- End rib of a drone's centre wing, where a removable outer panel plugs on. Datum: leading edge at the joint face; y aft, z up, depth inboard.
- Sits between 1 mm skins; chord 194, about 15% thick. The next rib is 106 inboard.
- Spar tube, 24 across, passes at y 55, z 3.6.
- Panel's lock pin: 6 across, at y 24, z 2, reaching 13 deep.
- Panel's incidence pin: 6 across, at y 140, z 2.4, 14 deep, with a bullet tip 2 across. It should find its hole with the panel twisted 2° on the spar.
- Sliding lock bolt: 12 wide, 4.3 to 31.5 deep, open below, moves 2 up. Its spring ends at z 10.5. Two 2 mm cross dowels at depths 16.8 and 28.2, z 2, guide it.
- Electrical socket, 16 × 8, at y 100, z 2.5.
- Loads at 4 g: 20 N at the incidence pin, 28 N outward on the lock.
- 120 a year.

This rib is mostly a housing, and its holes run in three directions inside a wing section. Sintered PA12 makes it in one piece with no tool access to plan for.

Only the lock needs depth. Ahead of the spar the rib is 36 mm thick, with a 27.8 × 12.5 mm pocket, open below, for the bolt. Aft of y 38 it drops to 14 mm, and three pockets behind the spar, beside the socket and the incidence pin, leave 4 mm webs at the joint face.

The spar bore is 24.2 mm, for a glue line. The lock pin passes a 6.3 mm hole, loose enough not to fight the incidence pin, which has 6.2 mm. About 6.6 mm of that pin's full diameter bears, so 20 N gives 0.5 MPa.

The incidence hole opens to 9 mm. A 2 mm tip can then sit 3.5 mm off, which is 2.4° at 85 mm from the spar. The dowels enter from the front through 2.1 mm holes, which end blind behind the bolt.

The model, in build123d:

```python
"""Port lock rib."""

import functools
from build123d import *

BOND = 0.15  # glue line
ROOT_CHORD, JOINT_CHORD, TIP_CHORD = 208, 194, 116
JOINT_X, SKIN_END_X = 520, 1420
SKIN = 1.0
SEAM = 0.08
NOSE, CROWN, WEDGE = {1: 0.05, -1: 0.035}, {1: 0.115, -1: 0.066}, {1: 0.17, -1: 0.085}  # section, above and below
SPAR_Y, SPAR_Z = 55, 3.6
SLEEVE = (24, 20.1)
LOCK_RIB_W = 36
WING_PLUG_Y = 100
PLUG_Z = 2.5
INCIDENCE_PIN = (140, 2.4)
INCIDENCE_MOUTH = 9
LOCK_Y = 24
LOCK_Z = 2
BOLT_X = (-31.5, -4.3)
BOLT_W = 12
LOCK_PIN_D = 6
LOCK_SPRING_Z = (-7.5, 8.5)
LOCK_DOWEL_X = (-16.8, -28.2)
ADD = Mode.ADD
CUT = Mode.SUBTRACT
X, Y, Z = Vector(1, 0, 0), Vector(0, 1, 0), Vector(0, 0, 1)
STANDING = (Align.CENTER, Align.CENTER, Align.MIN)


def facing(at, way):
    """A place whose z points along way."""
    return Location(Plane(at, z_dir=way))


def block(x, y, z, mode=ADD, r=0):
    """A box between three pairs of limits; r rounds its upright edges."""
    with BuildSketch(Plane.XY.offset(min(z))) as plan:
        with Locations((sum(x) / 2, sum(y) / 2)):
            size = abs(x[1] - x[0]), abs(y[1] - y[0])
            RectangleRounded(*size, r) if r else Rectangle(*size)
    extrude(plan.sketch, abs(z[1] - z[0]), mode=mode)


def rounds(d, starts, way, length, mode=CUT):
    """Bores, or bosses, from each start along way."""
    with Locations([facing(at, way) for at in starts]):
        Cylinder(d / 2, length, align=STANDING, mode=mode)


def turned(profile, at=(0, 0, 0), way=Z, mode=ADD):
    """A profile of (radius, height), revolved about way."""
    plane = Plane(at, z_dir=way)
    revolve(Face(Wire.make_polygon([plane.from_local_coords((r, 0, h)) for r, h in profile])), Axis(at, way), mode=mode)


def countersink(d, at, way):
    """A 90 degree lead-in, d across at its mouth."""
    turned([(0, -1), (d / 2 + 1, -1), (0, d / 2)], at, way, CUT)


def pm(half, middle=0):
    return middle - half, middle + half


def chord(x):
    if abs(x) <= JOINT_X:
        return ROOT_CHORD - (ROOT_CHORD - JOINT_CHORD) * (x / JOINT_X) ** 2
    return JOINT_CHORD - (JOINT_CHORD - TIP_CHORD) * (abs(x) - JOINT_X) / (SKIN_END_X - JOINT_X)


def foil(x, side, inset=0.0, seam=SEAM, short=0):
    """The upper (1) or lower (-1) line of the wing's section: five poles of its nose, then the end of its straight wedge."""
    c = chord(x)
    wedge = lambda y: (y, SEAM + SKIN - inset + WEDGE[side] * (c - SKIN - y))
    poles = [(inset, seam), (inset, NOSE[side] * c - 1.6 * inset), (0.12 * c - 1.5 * inset, CROWN[side] * c - 0.85 * inset), wedge(0.36 * c), wedge(0.62 * c), wedge(c - SKIN - short)]
    return [Vector(x, y, side * z) for y, z in poles]


def foil_edges(poles):
    return [Edge.make_bezier(*poles[:-1]), Edge.make_line(*poles[-2:])]


def foil_wire(upper, lower):
    return Wire([*foil_edges(upper), Edge.make_line(upper[-1], lower[-1]), *foil_edges(lower)])


def wing_section(x, inset=SKIN + BOND, short=18):
    return foil_wire(foil(x, 1, inset, 0, short), foil(x, -1, inset, 0, short))


def wing_room(x0, x1):
    """The room between the skins, less the glue line."""
    return Solid.make_loft([wing_section(x) for x in (x0, x1)], ruled=True)


def spar_bore(tube):
    rounds(tube[0] + 0.2, [(-600, SPAR_Y, SPAR_Z)], X, 1200)


@functools.cache
def make_port_lock_rib():  # the centre panel's end rib, with the lock's housing
    with BuildPart() as rib:
        add(wing_room(JOINT_X - LOCK_RIB_W, JOINT_X).moved(Pos(-JOINT_X, 0, 0)))
        block((-50, -14), (SPAR_Y - 17, 200), pm(30), CUT, r=3)
        for y in ((SPAR_Y + 15, WING_PLUG_Y - 11), (WING_PLUG_Y + 11, INCIDENCE_PIN[0] - 7), (INCIDENCE_PIN[0] + 7, 200)):
            block((-50, -4), y, pm(30), CUT, r=3)
        block((BOLT_X[0] - 0.3, BOLT_X[1] + 0.3), pm(BOLT_W / 2 + 0.25, LOCK_Y), (-20, LOCK_Z + LOCK_SPRING_Z[1]), CUT)
        rounds(LOCK_PIN_D + 0.3, [(0, LOCK_Y, LOCK_Z)], -X, 5)
        rounds(2.1, [(x, LOCK_Y + 12, LOCK_Z) for x in LOCK_DOWEL_X], -Y, 40)
        rounds(6.2, [(0, *INCIDENCE_PIN)], -X, 20)
        countersink(INCIDENCE_MOUTH, (0, *INCIDENCE_PIN), -X)
        block((-20, 1), pm(8.15, WING_PLUG_Y), pm(4.15, PLUG_Z), CUT)
        spar_bore(SLEEVE)
    return rib.part


result = make_port_lock_rib()
```
